Each inflatable hull of a small survey catamaran tapers to an open neck at the bow. This part closes that neck, airtight.

- Datum: the plane where the bow's taper ends, 90 mm in outside diameter. The part may stand 1 mm proud of the bow there.
- Beyond the datum the bow's neck carries on for 12 mm as a plain cylinder, 90 mm outside, for the joint. It is of PVC-coated polyester.
- Internal pressure reaches 0.25 bar.
- It is the first thing to touch a quay or a steep bank, so it must have no sharp point, and it must fold with the hull.
- Salt water and sun.
- Quantity: 20 a year.

The neck is PVC-coated polyester and has to be sealed to this part, so I make the cap from the same 1 mm fabric and weld it by hot air. Flat gores would bring several seams together at the tip, just where it rubs on a quay or a bank. Instead, one piece is drawn warm over a plug, which is cheap enough for 20 a year.

A straight skirt, 13 mm long, slips over the neck's 12 mm and gives the weld its lap. Pressure pushes the cap off with 0.025 x π x 45² = 159 N, only 0.6 N per mm round the joint.

From the skirt a blunt cone runs to a flat front, 35 mm from the datum, with its edge rounded to 14 mm. This is shallower than a half sphere on the same neck, which would be 46 mm deep, so the fabric stretches less and has no point to wear through.

The model, in CadQuery:

```python
"""Nose cap."""

import cadquery as cq

FLOAT_L, FLOAT_R = 2000, 110
FLOAT_WALL = 1
NOSE_LAP = 12
BOW = [(-965, 174, 266), (-890, 138, 260), (-790, 96, 251), (-680, 58, 241), (-560, 28, 232), (-430, 8, 224), (-300, 0, 2 * FLOAT_R)]  # x, keel, top
NOSE_R = 25
NOSE_EDGE = 14
NOSE_X = BOW[0][0]
NECK_R = (BOW[0][2] - BOW[0][1]) / 2


def nose_body(plies):
    """A blunt cone that points to +z."""
    inset, tip = plies * FLOAT_WALL, FLOAT_L / 2 + NOSE_X
    return (
        cq.Workplane("XZ")
        .polyline([(0, 0), (NECK_R - inset, 0), (NECK_R - inset, NOSE_LAP + 1), (NOSE_R - inset / 2, tip - inset), (0, tip - inset)])
        .close()
        .revolve(360, (0, 0, 0), (0, 1, 0))
        .faces(">Z")
        .edges()
        .fillet(NOSE_EDGE - inset)
    )


result = nose_body(0).cut(nose_body(1))
```
